Each small powered door on a delivery robot turns on an upright shaft between two decks 246 mm apart. Please design that shaft; heights are from the middle between the decks.

At the foot is a slip coupling, set to 2 N m. Its 8 mm bore opens at −96 and is 12 mm deep, with an M4 set screw at −102 that bears 3.5 mm from the axis. At the top is a plain bearing with an 8 mm bore, from 112.5 to the deck at 123. On half of the doors the shaft, coupling and bearing stand the other way up.

Two flat steel arms carry the door, centred at −60 and +60. Each is 32 mm wide, lies with its back 4.5 mm from the axis, on the same side as the set screw, and has two M4 screws 12 mm apart in height.

The door weighs about 0.5 kg and turns 95 degrees in two seconds. Indoors; 8,000 a year.

The shaft must locate at both ends and give the arms a flat seat. I turn it from 12 mm bright bar in free-cutting steel, which suits 8,000 a year with small threads, then mill it and zinc plate it.

Both ends are turned to 7.96 mm. The foot enters the coupling by 11 of its 12 mm. The upper shoulder stops at 112.3, 0.2 mm below the bearing, and the journal ends at 122, 1 mm short of the deck. The 12 mm middle leaves metal for threads.

The arm flats lie 4.5 mm from the axis and are 32.4 mm long, which leaves an arm 0.2 mm at each end. On a flat only 7.9 mm wide that play lets it lean over 2 degrees, so each arm must be set square to the shaft before its screws are tightened. Each has two M4 threads, right through 10.5 mm of steel. The set screw has its own flat at 3.5 mm. All flats face one way, so a single milling set-up makes them.

At the foot, 2 N m gives 16 × 2,000 / (π × 7.96³) = 20 MPa before the flat is counted, so strength doesn't decide the size.

CAD program (CadQuery, mm):

```python
"""Door shaft."""

import cadquery as cq

SIDES = (1, -1)  # upper, lower
DECK_Z = (476, 724, 972)
DECK_T = 2
DECK_PITCH = DECK_Z[1] - DECK_Z[0]
SHAFT_D = 12
JOURNAL_D = 8
SHAFT_HALF = (DECK_PITCH - DECK_T) / 2 - 1
BEARING_H = 10.5
SHOULDER_AT = SHAFT_HALF + 1 - BEARING_H - 0.2
COUPLING_L = 26
COUPLING_Z = -SHAFT_HALF
STUB_Z, STUB_L, STUB_FLAT = COUPLING_Z + COUPLING_L, 11, 3.5  # the shaft's end in the coupling
FLAT_X = -4.5
ARM_Z = 60
ARM_W = 32
ARM_PITCH = 12

journal = (
    cq.Workplane("XY", origin=(0, 0, STUB_Z - STUB_L))
    .circle(JOURNAL_D / 2 - 0.02)
    .extrude(SHAFT_HALF - STUB_Z + STUB_L)
)
shaft = (
    cq.Workplane("XY", origin=(0, 0, STUB_Z))
    .circle(SHAFT_D / 2)
    .extrude(SHOULDER_AT - STUB_Z)
    .union(journal)
    .faces("<Z or >Z")
    .edges()
    .chamfer(0.5)
)

# flats for the arms
arm_flats = (
    cq.Workplane("XY")
    .pushPoints([(FLAT_X - 4, 0, s * ARM_Z) for s in SIDES])
    .box(4, SHAFT_D, ARM_W + 0.4, centered=(False, True, True))
)
# flat for the coupling's set screw
stub_flat = cq.Workplane("XY", origin=(-STUB_FLAT - 4, 0, STUB_Z - 1 - STUB_L)).box(
    4, SHAFT_D, STUB_L, centered=(False, True, False)
)
holes = (
    cq.Workplane("YZ")
    .pushPoints([(0, a * ARM_Z + b * ARM_PITCH / 2) for a in SIDES for b in SIDES])
    .circle(2)
    .extrude(SHAFT_D, both=True)
)

result = shaft.cut(arm_flats).cut(stub_flat).cut(holes)
```
